- At the end of each arm of a spinning water-jet disc, this part turns the water from the pipe into a nozzle at right angles to it.
- 300 a year.
- Datum: the pipe's axis and its outer end, which lies 146 mm from the disc's axis.
- Pipe: stainless 316, 16 mm outside, 10 mm bore. Once joined, it never comes off; a fixture sets the jet's angle then.
- Nozzle: G1/8 male thread, 7 mm long, 14 mm hexagon with a bonded seal, to a port as in ISO 1179-1. Its axis lies 14 mm beyond the pipe's end. It must be replaceable.
- Sea water at 250 bar, proved at 375; 30 L/min; the jet reacts with 113 N.
- Up to 1,500 rpm.
- The dish around it has its rim 35 mm beyond the pipe's end, and its floor 22 mm from the pipe's axis.

The joint to the pipe is permanent and the pipe is 316, so the block is 316 too and is socket-welded. It is turned from 26 mm bar, 34 mm long, which stays 11 mm inside the dish's rim.

The socket is 16.5 mm wide and 10 deep. With water in the gap round the pipe, the wall there sees 25 × (13² + 8.25²) / (13² - 8.25²) = 59 MPa, and 88 at proof pressure, well under 316's yield of about 200. Beyond the socket an 8 mm bore leads to the port.

A bonded seal needs a flat face, which a round bar lacks. A flat milled 3 mm deep is 16.6 mm wide, just more than the 16.2 mm across the nozzle's corners. It starts 9 mm short of the port's axis, so the hexagon can turn. The thread is 11 mm deep for the nozzle's 7, and crosses the bore.

The part in CadQuery (millimetres):

```python
"""Nozzle block. A socket for the pipe, and a G1/8 port to ISO 1179-1, on whose flat the nozzle's bonded seal closes.
Z runs outward along the pipe's axis from the block's socket end; the pipe's outer end lies at Z = 10."""

import cadquery as cq

PIPE_D = 16
PIPE_SOCKET = 10
BLOCK_D = 26
BLOCK_L = 34
BLOCK_PORT = 24
NOZZLE_SEAT, NOZZLE_FLAT_Z = 10, 15  # the nozzle's flat: from the block's axis, and from its socket end
DRILL_POINT = 0.3  # of a twist drill, in diameters
G18 = (9.728, 0.907)


def tapped(at, thread, depth):
    """The cutter of a blind tapped hole that runs from its mouth towards -X."""
    d, pitch = thread
    core = round(d - pitch, 1)  # the drill's diameter
    drilled = depth + 2 * pitch
    return (
        cq.Workplane("XZ", origin=at)
        .polyline([
            (0, 0),
            (0, d / 2),
            (-depth, d / 2),
            (-depth, core / 2),
            (-drilled, core / 2),
            (-drilled - DRILL_POINT * core, 0),
        ])
        .close()
        .revolve(360, (0, 0), (1, 0))
    )


WATER_R = 4
SOCKET_D = PIPE_D + 0.5
NOZZLE_BLOCK = [
    (SOCKET_D / 2, 0),
    (BLOCK_D / 2 - 1, 0),
    (BLOCK_D / 2, 1),
    (BLOCK_D / 2, BLOCK_L - 2),
    (BLOCK_D / 2 - 2, BLOCK_L),
    (0, BLOCK_L),
    (0, BLOCK_PORT + 6.4),
    (WATER_R, BLOCK_PORT + 4),
    (WATER_R, PIPE_SOCKET),
    (SOCKET_D / 2, PIPE_SOCKET),
]

block = cq.Workplane("XZ").polyline(NOZZLE_BLOCK).close().revolve(360, (0, 0), (0, 1))
flat = cq.Workplane("XY", origin=(NOZZLE_SEAT, 0, NOZZLE_FLAT_Z)).box(
    BLOCK_D, BLOCK_D, BLOCK_L, centered=(False, True, False)
)
block = block.cut(flat).cut(tapped((NOZZLE_SEAT, 0, BLOCK_PORT), G18, 11))

result = block
```
